Where a pushed steel tube leaves its coil, one short roller backs the remaining turns. Design the fixed axle for that roller.

Positions run along the axle from the side ring's back face:

- Side ring, 0 to 15 mm, and front ring, 144 to 154 mm: holes of 18 mm. The axle leans 0.42° to them and is glued at the rear.
- Thrust washer, 20 mm bore: 15.2 to 16.7 mm.
- Two bearing inner rings, 20 × 25 × 38.5 mm: from 16.7 and from 80.8 mm.
- Collar, bored 18 mm: 119.3 to 143.8 mm.
- The needle bearings, 25 mm inside, are already in the roller when the axle goes in; the inner rings follow from both ends.
- Load: 12 kN, centred at 90 mm, on bearings centred at 31.5 and 104.5 mm.
- Sea water near zinc anodes.
- Six a year.

Assembly decides the shape. The thickest part must pass needles that leave 25 mm, so the middle is 24.8 mm across. It also gives each inner ring a shoulder to stop against.

On either side the seats are ground to 19.97 mm, a sliding fit for the rings. The rear seat is 40 mm long, for ring and washer; the front one is 38.5 mm, because there the collar takes the washer's place. The ends are 17.85 mm. Their 0.15 mm of play lets the axle lean by 0.42°, which uses 0.11 mm over the 15 mm ring.

The front ring carries about 7 kN, 44.5 mm from the nearer bearing. That bends the 19.97 mm seat to some 400 MPa. Stainless 420, turned and then heat-treated to 32 HRC, yields well above that.

The part in build123d (millimetres):

```python
"""Exit axle. It lies along z, front end up; z = 0 is 79.5 mm in front of the side ring's back face."""

from build123d import *

RING_T = 10
FRONT_RING_AT = 110
SIDE_RING_T = 15
SIDE_RING_AT = -34
AXLE_END = 18
ROLLER_KINDS = ("Cage roller", "Second cage roller", "Third cage roller")  # they differ in where their grooves lie
CAGE_NEEDLES = (25, 32, 24)
CAGE_RACE = (20, 38.5)  # IR 20 x 25 x 38.5
THRUST_WASHER = (20, 36, 1.5)  # only at the rear here: the roller floats 4.6 mm between it and the collar
EXIT_ANGLE = 192
EXIT_GROOVES = 3
COIL_PITCH = 20
EXIT_OUT = 95


def section(*corners):
    """Half the section of a turned piece through (r, z) or (r, z, chamfer)."""
    points = []
    for before, c, after in zip(corners[-1:] + corners[:-1], corners, corners[1:] + corners[:1]):
        here = Vector(*c[:2])
        points += [here + (Vector(*other[:2]) - here).normalized() * c[2] for other in (before, after)] if len(c) > 2 else [here]
    with BuildSketch(Plane.XZ) as half:
        Polygon(*[(p.X, p.Y) for p in points], align=None)
    return half.sketch


CAGE_MID = (SIDE_RING_AT + SIDE_RING_T + FRONT_RING_AT) / 2
AXLE_HALF = FRONT_RING_AT - CAGE_MID - 0.2
WASHER_AT, AXLE_BACK = AXLE_HALF - THRUST_WASHER[2], SIDE_RING_AT - CAGE_MID - 0.1
RACE_AT = WASHER_AT - CAGE_RACE[1]
AXLE_JOURNAL = CAGE_RACE[0] - 0.03
GROOVE_STEP = COIL_PITCH / (2 * len(ROLLER_KINDS))


def leaving_turn(angle):
    """Where the coil's foremost turn, drawn on, would cross an axle at that angle."""
    return EXIT_OUT + COIL_PITCH * (angle - 180) / 360 - CAGE_MID


EXIT_ROLLER_AT = leaving_turn(EXIT_ANGLE) - EXIT_GROOVES * COIL_PITCH - GROOVE_STEP / 2
EXIT_COLLAR_AT = WASHER_AT + 2 * EXIT_ROLLER_AT  # the roller floats as far forward as back
EXIT_RACE_AT = EXIT_COLLAR_AT - CAGE_RACE[1]
race_at = EXIT_RACE_AT
shoulder = EXIT_COLLAR_AT

r, journal, pin = CAGE_NEEDLES[0] / 2 - 0.1, AXLE_JOURNAL / 2, AXLE_END / 2 - 0.075
with BuildPart() as axle:  # the room round it is packed with grease once, at assembly, so no air is shut in
    revolve(section((0, AXLE_BACK), (pin, AXLE_BACK, 0.8), (pin, -AXLE_HALF), (journal, -AXLE_HALF, 0.3), (journal, -RACE_AT), (r, -RACE_AT, 0.5), (r, race_at, 0.5), (journal, race_at),
                    (journal, shoulder, 0.3), (pin, shoulder), (pin, AXLE_HALF + RING_T, 0.8), (0, AXLE_HALF + RING_T)), Axis.Z)

result = axle.part
```
